A small welded table inside a test cell holds parts while a robot presses on them. It stands on four legs of 50 mm square tube, 440 mm high. Across the table's width the legs are 700 mm apart, face to face, and this rail joins them there, at front and back, once flush with the floor end and once flush with the top. An upper rail is the harder case: it bears the edge of a 12.7 mm top plate and may get 2.5 kN at its middle, half of the press and the weight together. The table should hardly move under the press. Indoors, dry. With four in a table, 80 are needed a year.

Stiffness matters more than strength here. I take 50 x 50 x 4 mm square tube, flush with the legs. Taken as simply supported, 2.5 kN at the middle of 700 mm gives 44 MPa and 0.34 mm of sag; the welded ends bring that down. A 2 mm wall would sag 0.59 mm on the same reckoning.

The rail is sawn square to 700 mm, has no holes, and is welded between the legs with fillets, then painted with the table. Upper and lower rails carry different loads, but making them alike leaves one length to saw and nothing to mix up at the welding bench.

CAD program (build123d, mm):

```python
"""Table rail."""

from typing import NamedTuple
from build123d import *

FOOT_H = 100
BEAM_H = 200
SKID_TOP = FOOT_H + BEAM_H
DECK_T = 6.35
DECK = SKID_TOP + DECK_T
EDGE_BREAK, MITRE_BREAK = 0.3, 0.15  # cut plates and sawn tubes are dressed by hand before they are painted: the chamfer, and the radius that takes a quarter of a millimetre off a mitre's tip
POST = 50
TABLE_X = 370
TABLE_L = 570
TABLE_W = 800
TABLE_H = 440
PITCH = {3: 0.5, 4: 0.7, 5: 0.8, 6: 1, 8: 1.25, 10: 1.5, 12: 1.75, 16: 2, 20: 1.5, 24: 3}  # M20 is the fine thread of cable glands
HERE = Location()
SIDES = (-1, 1)


def seen_from(place, features):
    """Holes or seats, in the coordinates of the piece that stands at `place`."""
    return [f._replace(at=place.inverse() * f.at) for f in features]


def outline(points):
    """A face through corners (x, y), or (x, y, radius) where one is rounded."""
    turn = sum(a[0] * b[1] - b[0] * a[1] for a, b in zip(points, [*points[1:], points[0]]))
    face = Face(Wire.make_polygon([p[:2] for p in (points if turn > 0 else points[::-1])]))
    for x, y, radius in (p for p in points if len(p) > 2):
        face = face.fillet_2d(radius, [face.vertices().sort_by_distance((x, y, 0))[0]])
    return face


def round_body(profile, at=HERE):
    """A profile of (radius, height) corners, revolved about z of `at`."""
    return at * Solid.revolve(Plane.XZ * outline(profile), 360, Axis.Z)


def drill(holes):
    """Threads are drawn at their major diameter; blind holes end in the drill's point."""
    tools = []
    for hole in holes:
        r = hole.d / 2
        core = r - PITCH[hole.d] / 2 if hole.thread and hole.blind else r
        mouth = [(0, 0.5), (hole.sink / 2 + 0.5, 0.5), (r, r - hole.sink / 2)] if hole.sink else [(0, 0.5), (r, 0.5)]
        step = [(r, -hole.thread), (core, -hole.thread)] if core < r else []
        end = [(core, -hole.depth), (0, -hole.depth - 0.6 * core)] if hole.blind else [(r, -hole.depth - 0.5), (0, -hole.depth - 0.5)]
        tools.append(round_body(mouth + step + end, hole.at))
    if tools:
        add(tools, mode=Mode.SUBTRACT)


def break_edges(part, axis=Axis.Z, mitred=False):
    """All round the two end faces of a blank: square cuts are chamfered, mitres rounded."""
    faces = part.faces().sort_by(axis)
    edges = faces[0].edges() + faces[-1].edges()
    if mitred:
        fillet(edges, MITRE_BREAK)
    else:
        chamfer(edges, EDGE_BREAK)


class Tube(NamedTuple):
    w: float
    h: float
    wall: float
    r: float


class Member(NamedTuple):
    """A sawn length of tube along its own x, and where its copies stand."""

    tube: Tube
    length: float
    places: list
    holes: list
    mitre: float


TABLE_TUBE = Tube(POST, POST, 4, 5)


def member(tube, length, places, *holes, mitre=0):
    """Of the given holes it takes those that start on its first copy."""
    near = lambda p: -tube.w < p.X < length + tube.w and abs(p.Y) < tube.w / 2 + 0.1 and abs(p.Z) < tube.h / 2 + 0.1
    return Member(tube, length, places, [h for group in holes for h in seen_from(places[0], group) if near(h.at.position)], mitre)


def along_y(x, y, z):
    return Pos(x, y, z) * Rot(0, 0, 90)


H = POST / 2
TABLE_XS = [TABLE_X + s * (TABLE_L - POST) / 2 for s in SIDES]
TABLE_LEVELS = (DECK + H, DECK + TABLE_H - H)
TABLE_RAIL = member(TABLE_TUBE, TABLE_W - 2 * POST, [along_y(x, POST - TABLE_W / 2, z) for x in TABLE_XS for z in TABLE_LEVELS])
m = TABLE_RAIL

over = m.tube.w if m.mitre else 0
with BuildPart() as part:
    with BuildSketch(Plane.YZ.offset(-over)):
        RectangleRounded(m.tube.w, m.tube.h, m.tube.r)
        RectangleRounded(m.tube.w - 2 * m.tube.wall, m.tube.h - 2 * m.tube.wall, m.tube.r - m.tube.wall, mode=Mode.SUBTRACT)
    extrude(amount=m.length + 2 * over)
    if m.mitre:
        with BuildSketch():
            add(outline([(-over, -over), (m.length + over, -over), (m.length - over, over), (over, over)]))
        extrude(amount=m.tube.h, both=True, mode=Mode.INTERSECT)
    break_edges(part, Axis.X, m.mitre)
    drill(m.holes)

result = part.part
```
